- Helps to fix a micro servo in a bracket of 1.52 mm aluminium, too thin to hold a tapping screw well.
- The servo comes in from the far side. Its ears, 2.5 thick, lie on that side of the bracket, and its top comes through a window.
- Datum: the bracket's near face.
- The servo's case is 22.8 x 12.2, and the bracket's window 23.3 x 12.7. Gear covers rise to 6.8.
- Ear holes are 27.8 apart, centred on the case. The screws are tapping screws 1.7 x 9.5, driven from the ears' side.
- A part on the servo's output sweeps the whole area from 9.6 up.
- The servo stalls at 0.30 N m, in either direction.
- Outdoor equipment, often repaired: screws will be undone and driven again.
- Two servos per product, so 200 a year.

Ear and bracket use up 4.0 mm of the 9.5 mm screw, and 5.5 mm is left to hold. That sets the thickness: 5.6 mm, so the screw has its full length in plastic and its point does not stand out. It also stays 4 mm below the part that sweeps overhead.

One ring round the servo's top joins both screw bosses, so there is one loose piece to hold and not two nuts, and neither boss can turn while a screw is driven. The opening matches the bracket's window, 23.3 x 12.7, with walls 1.5 mm thick. The bosses are 5 mm across with 1.3 mm pilot holes.

At stall, the screws share 0.30 N m over 27.8 mm, about 11 N each, which is little for them.

PA12 is tough enough for a tapping screw to be driven again in the same thread. It is printed lying flat.

The part in build123d (millimetres):

```python
"""Servo collar. Lies round a servo's top, behind its bracket, and takes the screws of both ears.."""

from build123d import *

FINE_PILOT = 1.3
BASE_L = 22.8
BASE_W = 12.2
BASE_AXIS = 6.1
BASE_HOLES = 27.8
BASE_MID = BASE_AXIS - BASE_L / 2
SERVO_SCREWS = [(BASE_MID + s * BASE_HOLES / 2, 0) for s in (-1, 1)]
SERVO_WINDOW = (BASE_L + 0.5, BASE_W + 0.5)
CLAMP_T, CLAMP_WALL, CLAMP_BOSS = 5.6, 1.5, 5  # the collar behind a bracket, which takes the ears' screws

with BuildPart() as collar:
    with BuildSketch():
        with Locations((BASE_MID, 0)):
            RectangleRounded(*[size + 2 * CLAMP_WALL for size in SERVO_WINDOW], CLAMP_WALL)
            SlotCenterToCenter(BASE_HOLES, CLAMP_BOSS)
            Rectangle(*SERVO_WINDOW, mode=Mode.SUBTRACT)
        with Locations(*SERVO_SCREWS):
            Circle(FINE_PILOT / 2, mode=Mode.SUBTRACT)
    extrude(amount=CLAMP_T)

result = collar.part
```
